The landing skids of a 27 kg spraying drone are 19 mm aluminium tube, and where each leg turns into the skid the tube bends through 111.5 degrees at a centreline radius of 48 mm, in a plane that leans 15 degrees from the vertical. These four bends need protection against stones and crooked landings, in which two corners may take about 400 N each. In a level landing four rubber feet, 155 mm inboard of the corners, carry the machine; unloaded they hold the skid's centreline 15.5 mm above the ground. The protection must stay clear of the floor then; it has to go on after the tube is bent, stand sun and spray chemicals, and be made 4,000 times a year.

The guard should cushion and wear, so it is moulded in EPDM, which stands sun and water, and bonded on.

It is a channel that follows the bend and runs 10 mm straight on at both ends. The channel is open toward the inside of the bend and its mouth is as wide as the tube, 19.1 mm, so the guard pushes on from outside without being stretched. Its lips reach 1.5 mm past the tube.

Outside the tube there are 3.45 mm of rubber, and 7.2 mm on each side. The outer face lies 13 mm from the tube's centre, and the section is 34 mm wide. Because the bend leans, one outer corner comes lowest, so both have 16 mm radii. The rubber then reaches 13.4 mm down, which leaves 2.1 mm above the floor while the feet are unloaded; with square corners it would touch even so.

The guard needs that much. With 27 kg on four feet, 66 N each, the feet squash by about 0.5 mm and the skid's overhanging ends bend down by about as much again, so about 1 mm of clearance is left in a level landing. With 1 mm more rubber outside the tube and 12 mm radii, the guard would reach 15.2 mm down; it would have only 0.3 mm of clearance unloaded, and would touch the floor under load.

CAD program (FreeCAD, mm):

```python
"""Corner guard. Its origin is the centre of the skid's bend, and x points through the bend's middle."""

import math
import FreeCAD as App
import Part
from FreeCAD import Vector

ARM_Z = 530
BOND = 0.1
Y = Vector(0, 1, 0)
Z = Vector(0, 0, 1)
LEG_R = 203
LEG_D = 19
LEG_BEND_R = 48
KNEE_Z = 436
SKID_X, SKID_Y, SKID_Z = 255, 315, 15.5
MOUNT_FLOOR = -35
GUARD_W = 34
GUARD_BACK = 13  # with the 16 mm outer radii, this keeps the leaning guard off the floor when the feet squash
GUARD_LIP = 11
GUARD_RUN = 10
LIP_R = 3
BACK_R = 16
LEG_XY = LEG_R / math.sqrt(2)
LEG_PATH = [Vector(LEG_XY, -LEG_XY, ARM_Z + MOUNT_FLOOR), Vector(LEG_XY, -LEG_XY, KNEE_Z), Vector(SKID_X, -SKID_Y, SKID_Z),
            Vector(SKID_X, SKID_Y, SKID_Z), Vector(LEG_XY, LEG_XY, KNEE_Z), Vector(LEG_XY, LEG_XY, ARM_Z + MOUNT_FLOOR)]


def polar(r, angle, z=0):
    a = math.radians(angle)
    return Vector(r * math.cos(a), r * math.sin(a), z)


def point(x, z):
    """A point of the section, measured from the leg's centre line."""
    return Vector(LEG_BEND_R + x, 0, z)


def line(a, b):
    return Part.LineSegment(point(*a), point(*b)).toShape()


def arc(centre, r, angles):
    """An arc through three angles about its centre."""
    return Part.Arc(*[point(centre[0] + r * math.cos(math.radians(a)), centre[1] + r * math.sin(math.radians(a)))
                      for a in angles]).toShape()


SKID_TURN = math.degrees((LEG_PATH[2] - LEG_PATH[1]).getAngle(Y))

runs = [polar(GUARD_RUN, s * (SKID_TURN / 2 + 90)) for s in (-1, 1)]

half = GUARD_W / 2
slot = (LEG_D + BOND) / 2
edges = [
    line((GUARD_BACK, -(half - BACK_R)), (GUARD_BACK, half - BACK_R)),
    arc((0, 0), slot, (-90, 0, 90)),
]
for s in (-1, 1):
    edges += [
        arc((GUARD_BACK - BACK_R, s * (half - BACK_R)), BACK_R, (0, s * 45, s * 90)),
        line((GUARD_BACK - BACK_R, s * half), (-GUARD_LIP + LIP_R, s * half)),
        arc((-GUARD_LIP + LIP_R, s * (half - LIP_R)), LIP_R, (s * 90, s * 135, s * 180)),
        line((-GUARD_LIP, s * (half - LIP_R)), (-GUARD_LIP, s * slot)),
        line((-GUARD_LIP, s * slot), (0, s * slot)),
    ]
section = Part.Face(Part.Wire(Part.sortEdges(edges)[0]))

ends = [section.rotated(Vector(0, 0, 0), Z, s * SKID_TURN / 2) for s in (-1, 1)]
bend = ends[0].revolve(Vector(0, 0, 0), Z, SKID_TURN)
guard = bend.multiFuse([end.extrude(run) for end, run in zip(ends, runs)]).removeSplitter()

result = guard
Part.show(result)
```
